- A reception robot's base looks like a pair of shoes. This piece softens its edge against furniture and ankles, and closes the joint between the upper cover and the skirt below.
- The joint is level: the skirt ends 52 mm above the floor and the cover begins at 56 mm.
- At the heel the skirt is cut away for the charging block, up to 57 mm either side of the centre plane. The cover runs on above.
- Both follow one outline, supplied as a curve symmetrical about the robot's centre plane. It is about 206 mm from that plane at its widest, and runs from about 272 mm ahead of the centre to 195 mm behind.
- The cover's wall is 2.7 mm thick and the skirt's 2.6 mm, flush outside.
- One piece runs round each shoe from toe to heel.
- Slow knocks, floor cleaner, indoor temperatures.
- Two a robot, 200 a year.

The joint is level and 4 mm high, so the strip can be flat: 4 mm EPDM sheet, laser-cut to the outline, with no mould. EPDM stands up to floor cleaner.

The outer edge follows the shared outline, 0.8 mm proud of it, so rubber touches before the painted cover does. The inner edge lies 5 mm inside the outline. That covers both wall edges with more than 2 mm to spare, which gives the glue the skirt's full edge and hides small errors in the formed parts.

The ends are cut straight, the toe end 38 mm from the centre plane and the heel end 57 mm. Since the outline is symmetrical and the sheet has no top or bottom, the same piece turned over fits the other shoe.

The heel end stops where the skirt's edge does. Cut at 38 mm like the toe end, its last 19 mm would have nothing to be glued to, and could catch and peel.

At 0.8 mm proud it guards against scuffs and light knocks. It does not absorb a real collision.

The model, in build123d:

```python
"""Bumper strip for the shoe at +x; the toes point to -y. Its underside is drawn at z = 0, which is 52 mm above the floor. RIM_Z and the cage's heights are from the floor."""

import math
from bisect import bisect
from functools import cache
from itertools import accumulate
from build123d import *

RIM_Z, STRIP_H, STRIP_W, STRIP_FROM, HEEL_FROM = 56, 4, 5, 38, 57
SHOE_CAGE = [
    [(0, -242, 20), (0, -240, 66), (0, -224, 86), (0, -180, 92), (0, -132, 108), (0, -102, 121), (0, -82, 127), (0, -60, 131), (0, 0, 135), (0, 60, 130), (0, 95, 120), (0, 150, 100), (0, 184, 80), (0, 187, 20)],
    [(20, -244, 20), (20, -242, 66), (20, -225, 87), (20, -180, 93), (20, -132, 109), (20, -102, 122), (21, -82, 128), (22, -60, 132), (22, 0, 136), (22, 60, 131), (22, 95, 121), (21, 150, 101), (20, 184, 80), (20, 187, 20)],
    [(38, -253, 20), (38, -251, 68), (38, -231, 92), (37, -182, 100), (34, -131, 118), (31, -98, 148), (28, -84, 172), (27, -64, 175), (26, 0, 166), (27, 66, 153), (30, 97, 145), (34, 152, 120), (36, 186, 84), (37, 189, 20)],
    [(54, -264, 20), (54, -262, 70), (54, -240, 99), (52, -184, 109), (48, -130, 130), (42, -97, 167), (36, -86, 204), (32, -68, 204), (30, 0, 190), (32, 72, 175), (38, 100, 169), (46, 156, 137), (50, 189, 90), (52, 192, 20)],
    [(76, -272, 20), (76, -270, 72), (76, -247, 104), (74, -185, 114), (70, -130, 134), (62, -98, 170), (58, -88, 206), (55, -70, 204), (54, 0, 190), (55, 74, 175), (60, 102, 170), (68, 160, 143), (72, 192, 94), (74, 196, 20)],
    [(112, -275, 20), (112, -273, 72), (111, -249, 105), (110, -185, 115), (108, -130, 135), (105, -99, 170), (103, -89, 206), (103, -70, 204), (103, 0, 190), (103, 75, 175), (104, 103, 170), (106, 162, 144), (108, 193, 95), (108, 197, 20)],
    [(152, -268, 20), (151, -266, 72), (148, -243, 103), (150, -184, 113), (150, -130, 133), (150, -97, 169), (149, -87, 206), (149, -69, 204), (149, 0, 190), (148, 73, 175), (146, 100, 169), (143, 156, 142), (144, 186, 94), (145, 190, 20)],
    [(186, -246, 20), (185, -244, 70), (179, -226, 99), (181, -178, 109), (179, -126, 128), (175, -93, 164), (169, -80, 203), (171, -62, 203), (173, 0, 190), (169, 66, 174), (165, 92, 167), (165, 142, 137), (171, 167, 90), (173, 170, 20)],
    [(205, -208, 20), (204, -207, 62), (201, -196, 86), (200, -162, 98), (197, -118, 114), (192, -86, 140), (186, -68, 166), (185, -48, 170), (184, 0, 166), (183, 50, 155), (181, 76, 145), (182, 114, 120), (188, 134, 80), (190, 136, 20)],
    [(208, -160, 20), (207, -159, 48), (207, -152, 64), (206, -132, 76), (204, -102, 88), (202, -76, 102), (199, -56, 114), (197, -36, 118), (195, 0, 119), (194, 34, 113), (193, 54, 105), (193, 78, 90), (197, 90, 62), (198, 91, 20)],
    [(207, -108, 20), (207, -107, 34), (207, -103, 44), (206, -92, 51), (206, -76, 58), (205, -60, 63), (204, -46, 67), (204, -32, 69), (203, -10, 70), (202, 10, 68), (202, 24, 64), (201, 38, 55), (202, 44, 40), (202, 45, 20)],
    [(206, -62, 20), (206, -61, 23), (206, -59, 26), (206, -55, 29), (206, -49, 31), (206, -42, 33), (206, -35, 34), (206, -28, 35), (206, -20, 35), (206, -12, 34), (206, -6, 31), (206, -2, 28), (206, 0, 24), (206, 1, 20)],
]
Z = Vector(0, 0, 1)


def spaced(points, shares):
    """Points at these shares of a polyline's length."""
    run = [0, *accumulate(math.dist(a, b) for a, b in zip(points, points[1:]))]
    spots = [(min(bisect(run, s * run[-1]), len(run) - 1) - 1, s * run[-1]) for s in shares]
    return [Vector(*(a + (b - a) * (s - run[i]) / (run[i + 1] - run[i]) for a, b in zip(points[i], points[i + 1]))) for i, s in spots]


def hoop(points):
    return Wire([Edge.make_spline(points, periodic=True, parameters=list(range(len(points) + 1)))])


def faired(cage, steps):
    """Points on the cubic B-spline of a cage."""
    cage = [cage[0] * 2 - cage[1], *cage, cage[-1] * 2 - cage[-2]]
    blend = lambda a, b, c, d, t: (a * (1 - t) ** 3 + b * (3 * t**3 - 6 * t * t + 4) + c * (-3 * t**3 + 3 * t * t + 3 * t + 1) + d * t**3) / 6
    return [blend(*cage[k:k + 4], i / steps) for k in range(len(cage) - 3) for i in range(steps)] + [cage[-2]]


@cache
def shoe_grid():
    cage = [[Vector(-x, y, z) for x, y, z in line] for line in SHOE_CAGE[:0:-1]] + [[Vector(p) for p in line] for line in SHOE_CAGE]
    return [list(line) for line in zip(*(faired(list(column), 3) for column in zip(*(faired(line, 3) for line in cage))))]


@cache
def sole_line(inset, count=72):
    """Points round the cover's rim, inset from it, from the middle of the heel."""
    rim = [a + (b - a) * ((RIM_Z - a.Z) / (b.Z - a.Z)) for line in (*shoe_grid(), *zip(*shoe_grid())) for a, b in zip(line, line[1:]) if (a.Z > RIM_Z) != (b.Z > RIM_Z)]
    fine = sorted((p for p in rim if p.X > 0), key=lambda p: -math.atan2(p.Y, p.X))
    half = spaced([(0, fine[0].Y, 0), *((p.X, p.Y, 0) for p in fine), (0, fine[-1].Y, 0)], [2 * k / count for k in range(count // 2 + 1)])
    line = [Vector(-p.X, p.Y) for p in half[:-1]] + half[:0:-1]
    return [p + Vector(0, 0, 1).cross(line[(k + 1) % count] - line[k - 1]).normalized() * inset for k, p in enumerate(line)]


@cache
def make_bumper_strip():
    with BuildPart() as strip:
        with BuildSketch():
            add(Face(hoop(sole_line(-0.8)), [hoop(sole_line(STRIP_W))]))
            split(bisect_by=Plane.YZ.offset(STRIP_FROM))
            Rectangle(2 * HEEL_FROM, 300, align=(Align.CENTER, Align.MIN), mode=Mode.SUBTRACT)  # at the heel the strip ends with the skirt's edge
        extrude(amount=STRIP_H, dir=Z)
    return strip.part


result = make_bumper_strip()
```
